- Corner post in the steel frame of a small floor vehicle. It holds up a lift and the vehicle's cover.
- Datum: upper face of the 5 mm base plate on which it stands.
- A rail with a foot 25 mm wide and 5 mm thick lies on its top, 225 mm up.
- A cross member, 30 mm wide and 20 mm high, butts against its inner face, centred 145 mm up.
- An 8 mm steel shelf meets the same face, up to 104 mm.
- On one post of each vehicle, an M3 screw holds a cable clip on the inner face, 217 mm up.
- The cover's inside is 20 mm outboard of the post's centre line.
- Worst load, at the cross member: 800 N down and 100 N lengthwise.
- Indoors, with some coolant. 800 a year.

The load is small, so the faces that meet the post decide its size. I take 30 × 30 mm square tube in S235. The cross member's 30 mm end is then as wide as the post, and 5 mm stays free to the cover.

With a 3 mm wall the section is about 310 mm², so 800 N makes 2.6 MPa. The lengthwise 100 N at 145 mm gives 14.5 N m, or about 6 MPa. The wall is there for welding and for the clip: it holds six pitches of M3 thread without a nut inside the tube.

The post is sawn square to 225 mm, and one hole is drilled and tapped in it. All four posts get the hole, though only one needs it, so there is one part to stock and no wrong corner to weld it into. It is painted with the finished frame.

CAD program (build123d, mm):

```python
"""Upright."""

from build123d import *

BASE_Z = 21
BASE_T = 5
TUBE, TUBE_WALL, TUBE_R = 30, 3, 4
POST_CLIP_Z = 243
RAIL_Z = 251
BASE_TOP = BASE_Z + BASE_T
POST_L = RAIL_Z - BASE_TOP
X, Y, Z = Vector(1, 0, 0), Vector(0, 1, 0), Vector(0, 0, 1)
UNDER = (Align.CENTER, Align.CENTER, Align.MAX)


def seat(at, way=Z, across=None):
    """The place at a point whose z axis points along way."""
    way = Vector(way)
    return Plane(at, x_dir=across or (Y if abs(way.X) > 0.9 else X), z_dir=way).location


def bore(places, d, depth):
    """Cuts a round hole down from each place."""
    with Locations(*places):
        Cylinder(d / 2, depth, align=UNDER, mode=Mode.SUBTRACT)


UPRIGHT_HOLES = [seat((0, -TUBE / 2, POST_CLIP_Z - BASE_TOP), -Y, Z)]

with BuildPart() as upright:
    with BuildSketch():
        RectangleRounded(TUBE, TUBE, TUBE_R)
        RectangleRounded(TUBE - 2 * TUBE_WALL, TUBE - 2 * TUBE_WALL, TUBE_R - TUBE_WALL, mode=Mode.SUBTRACT)
    extrude(amount=POST_L)
    bore(UPRIGHT_HOLES, 3, TUBE_WALL)

result = upright.part
```
